Design the driven wheel's rim for a toy car that children take apart. Measure along the axle from the tyre's middle, outward positive, in mm.

The axle is a brick-system cross, 4.8 across with 1.8 arms. It starts at a shoulder at -4.5 and ends at +10. A fixed bearing tube, 8.8 across, comes into the wheel from the inner side as far as -5.5 and must not touch.

The rubber tyre is 20 wide, with a bore of 40.0 as moulded. In the middle of the bore runs a groove 0.6 deep, 1 wide at its bottom, with 45 degree flanks.

The motor can put 40 N mm through the rim, and a child's lean 32 N. By hand the wheel should come off with 25 to 65 N, again and again. We need 40,000 a year.

The hard part is the grip on the axle: firm, but right for a child's hand. The cross hole is tightest over its middle 3 mm, by 0.03 mm, and only on the tips of the arms. From there it opens with 1 degree of draft to a lead-in at each mouth, so the grip fades out within another 0.9 mm at each end. So only a short piece of the mould's pin has to be adjusted at the trial, to 30 to 55 N.

The rim is injection moulded in ABS and drawn along the axle. The hub is 9 mm long and starts at the shoulder, 1 mm clear of the bearing tube. Five pairs of blades, 1.3 mm thick, join it to the ring. Where a pair meets, the plastic would be thick, so a 1.8 mm pin hollows each root from the inner side.

The seat is 40.8 mm across at the lips and, with its draft, 41.2 mm beside the ridge, which stretches the tyre by 2 to 3 per cent. The ridge, 42 mm across, stands 0.4 mm into the tyre's groove and keeps it from walking off. The mould parts on this ridge, out of sight.

The model, in build123d:

```python
"""Rear rim."""

import math
from build123d import *

CROSS_D = 4.8
CROSS_ARM = 1.8
CROSS_GRIP = 0.03  # on the tips only; the hub pins are stoned at the trial of the mould until a wheel pulls off with 30 to 55 N
CROSS_GRIP_L = 3
LEAD_IN = 0.3
WALL = 1.5
DRAFT = 1
RIB_DRAFT = 0.5
RIM_W = 20.4
RIDGE_H = 0.6  # the ridge that locates the tyre
RIDGE_W = 1
SPOKES = 5
REAR_RIM_D = 40.8
REAR_DISH = (19.2, 18.9, 18.1)  # inside radius at the lip, at the ledge and under it
REAR_HUB_D = 10.4
REAR_HUB_L = 9
BLADE_T = 1.3
BLADE_Z = (-3, REAR_HUB_L / 2)
BLADE_ANGLE = 13.5  # each side of a pair's middle
CROTCH_R = 7.2
CROTCH_BLEND_R = 1.4
CROTCH_CORE = (5.2, 1.8)  # radius of its place, diameter
SIDES = (-1, 1)  # the two ways from a pair's middle
RISING = (Align.CENTER, Align.CENTER, Align.MIN)


def slope(degrees):
    return math.tan(math.radians(degrees))


def discs(z, d, places=((0, 0),)):
    """Level circles."""
    with BuildSketch(Plane.XY.offset(z)) as sketch:
        with Locations(*places):
            Circle(d / 2)
    return sketch.sketch


def cross(z, d=CROSS_D, arm=CROSS_ARM):
    """The section of a brick-system cross axle."""
    with BuildSketch(Plane.XY.offset(z)) as sketch:
        Rectangle(2 * d, arm)
        Rectangle(arm, 2 * d)
        Circle(d / 2, mode=Mode.INTERSECT)
    return sketch.sketch


def half_section(points):
    """A profile of (radius, z) to revolve."""
    with BuildSketch(Plane.XZ) as sketch:
        with BuildLine():
            Polyline(*points, close=True)
        make_face()
    return sketch.sketch


def cross_hole(length):
    """A cross hole about z = 0: it grips in the middle, and opens with draft to a lead-in at each mouth."""
    mouth = length / 2 - LEAD_IN
    opened = 2 * (mouth - CROSS_GRIP_L / 2) * slope(DRAFT)
    half = [(CROSS_GRIP_L / 2, 0), (mouth, opened), (length / 2, opened + LEAD_IN)]
    with BuildPart() as hole:
        loft([cross(z, CROSS_D - CROSS_GRIP + more, CROSS_ARM + more) for z, more in [*[(-z, more) for z, more in reversed(half)], *half]], ruled=True)
    return hole.part


def tyre_seat(d, ridge=RIDGE_H):
    """A rim's outside from lip to lip, with the ridge in the middle."""
    root = d / 2 + RIM_W / 2 * slope(DRAFT)
    half = [(d / 2, RIM_W / 2), (root, RIDGE_W / 2 + ridge), (d / 2 + ridge, RIDGE_W / 2)]
    return half + [(r, -z) for r, z in reversed(half)]


def crotch_cores():
    """The root of each pair of blades is hollowed from the inner side."""
    r, long = CROTCH_CORE[1] / 2, REAR_HUB_L - WALL
    with BuildPart() as cores:
        with Locations((0, 0, -REAR_HUB_L / 2)), PolarLocations(CROTCH_CORE[0], SPOKES):
            Cone(r, r - long * slope(DRAFT), long, align=RISING)
    return cores.part


lip, ledge, ring = REAR_DISH
dish = [(ring, REAR_HUB_L / 2), (ledge, REAR_HUB_L / 2), (lip, RIM_W / 2)]
waist = (ring - REAR_HUB_L / 2 * slope(DRAFT), 0)
crotch = CROTCH_R + 0.6 * CROTCH_BLEND_R
with BuildPart() as rim:
    revolve(half_section([*tyre_seat(REAR_RIM_D), *[(r, -z) for r, z in reversed(dish)], waist, *dish]), Axis.Z)
    extrude(discs(0, REAR_HUB_D), REAR_HUB_L / 2, both=True, taper=RIB_DRAFT)
    for turn in range(0, 360, 360 // SPOKES):
        for z in BLADE_Z:
            for way in SIDES:
                with BuildSketch():
                    Rectangle(ledge, BLADE_T, turn + way * BLADE_ANGLE, align=(Align.MIN, Align.CENTER))
                extrude(amount=z, taper=RIB_DRAFT)
            with BuildSketch():
                Polygon((0, 0), *[(crotch, way * crotch * slope(BLADE_ANGLE)) for way in SIDES], align=None, rotation=turn)
                with PolarLocations(CROTCH_R + CROTCH_BLEND_R, 1, turn):
                    Circle(CROTCH_BLEND_R, mode=Mode.SUBTRACT)
            extrude(amount=z, taper=RIB_DRAFT)
    add(crotch_cores(), mode=Mode.SUBTRACT)
    add(cross_hole(REAR_HUB_L), mode=Mode.SUBTRACT)

result = rim.part
```
